Two of these connect a submerged pump with the hoses above a chiller's tank, one for supply and one for return, and they alone hold the pump in place, 38 mm to either side of its axis. Each starts level with the underside of the pump's 1.52 mm stainless top plate, over a 10 mm wide passage, goes through a 2.66 mm stainless lid whose underside is 164 mm higher, and ends in a silicone hose of 12 mm bore, which is pushed on by 20 mm and has to stay above a foam pad that reaches 176.7 mm; plate and lid can be holed to suit. It carries 10 l/min of water-glycol at -10 to 70 °C and up to 0.35 bar, and takes its share of the motor's 0.075 Nm; 4,000 are needed a year.

The part is a pipe and a bracket at once, so I use stainless 316 tube, which can be welded to both sheets and needs no seals or screws there. It is sawn to 197 mm, which puts the top 20 mm above the pad for the hose.

The 11 mm bore is wider than the passage under it, and 10 l/min runs through at 167 / 0.95 = 176 cm/s. The motor's torque is a small load: 0.075 Nm over 76 mm is 1 N on each tube.

The wall is set by the hose end. Three barbs are turned there, with 13.6 mm crests that stretch the 12 mm hose by 13%, and 12.6 mm roots. From 14 x 1.5 mm tube that leaves 0.8 mm of wall at the roots; a 1 mm wall would leave 0.3 mm. The steep sides of the barbs face the lid, so they resist the hose as it pulls off. Turning stops just below the pad's top, and the rest keeps its full diameter.

CAD program (build123d, mm):

```python
"""Riser."""

from build123d import *

PUMP_Z = 62
CASING_H = 13
RISER_TUBE = (14, 1.5)
RISER_TOP = 285
PLATE_Z = PUMP_Z + 2 * CASING_H


def turned(outline):
    """A round piece from its half section, (radius, z)."""
    with BuildPart() as piece:
        with BuildSketch(Plane.XZ):
            with BuildLine():
                Polyline(outline, close=True)
            make_face()
        revolve(axis=Axis.Z)
    return piece.part


def barbs(crest, root, start, pitch, count):
    """Outline of hose barbs from z = start to the tip."""
    flank = 0.8 if pitch > 0 else -0.8
    return [point for k in range(count) for point in ((root / 2, start + k * pitch), (crest / 2, start + k * pitch + flank))] + [(root / 2, start + count * pitch)]


RISER_L = RISER_TOP - PLATE_Z
RISER_BARBS = [*barbs(13.6, 12.6, RISER_L - 15, 5, 3)[::-1], (6.3, RISER_L - 20), (RISER_TUBE[0] / 2, RISER_L - 21)]


def bored(outline, bore):
    return turned([(bore / 2, outline[0][1]), *outline, (bore / 2, outline[-1][1])])


d, wall = RISER_TUBE

result = bored([*RISER_BARBS, (d / 2, 0)], d - 2 * wall)
```
